- Job: bright band round the painted plastic end of a storage tube.
- Datum: the end face of the cap, on its axis.
- The cap is 44 mm across, with its end edge rounded R1.8.
- The groove for the band begins 1.9 mm from the end face. It is 2.7 mm wide, and its floor is 43 mm across.
- The band has to pass over the 44 mm end to reach the groove.
- The tube lies in a cradle of 22.4 mm radius, which the band may not touch.
- The rear of the cap is out of sight.
- No load but fingers; damp cloth, indoors.
- Two are needed a year.

A closed ring of 43 mm can't pass a 44 mm end, so this one is a strip rolled round with an open seam. It is laser cut from 0.4 mm aluminium 5052-H32, rolled, deburred and anodised.

The ring spans 358°, which leaves a seam of about 0.8 mm to turn to the rear. To pass the cap's end it opens by 1 mm in diameter. In 0.4 mm sheet that bends the side opposite the seam to roughly 30 MPa, well below the yield of about 190 MPa, so the ring springs back into the groove. The cap's rounded edge leads it on.

The strip is 2.5 mm wide, with 0.1 mm free on each side. Its outside is 43.8 mm, so it lies 0.1 mm below the cap's surface. It is 0.5 mm clear of the cradle while the tube is centred there, and when the tube lies against the cradle, the cap touches and the band doesn't. In 0.6 mm sheet the band would stand 0.1 mm above the cap and touch first, which the brief forbids. Adhesive keeps it from turning.

The model, in OpenSCAD:

```openscad
// Cap ring. Sprung over the cap's end into its groove, and bonded.
//
// z = 0 is the band's inner edge; the cap's end face lies at z = 4.5. +X is the rear.

$fn = 360;

RING_W = 2.5;
RING_D = 43.8;  // below the cap's 44, so that the cap meets the cradle first
// the ring is a rolled strip, with its seam at the back
RING_T = 0.4;
RING_ARC = 358;

inner = RING_D / 2 - RING_T;

module ring() {
    rotate_extrude(angle = RING_ARC)
        translate([inner, 0])
            square([RING_T, RING_W]);
}

ring();
```
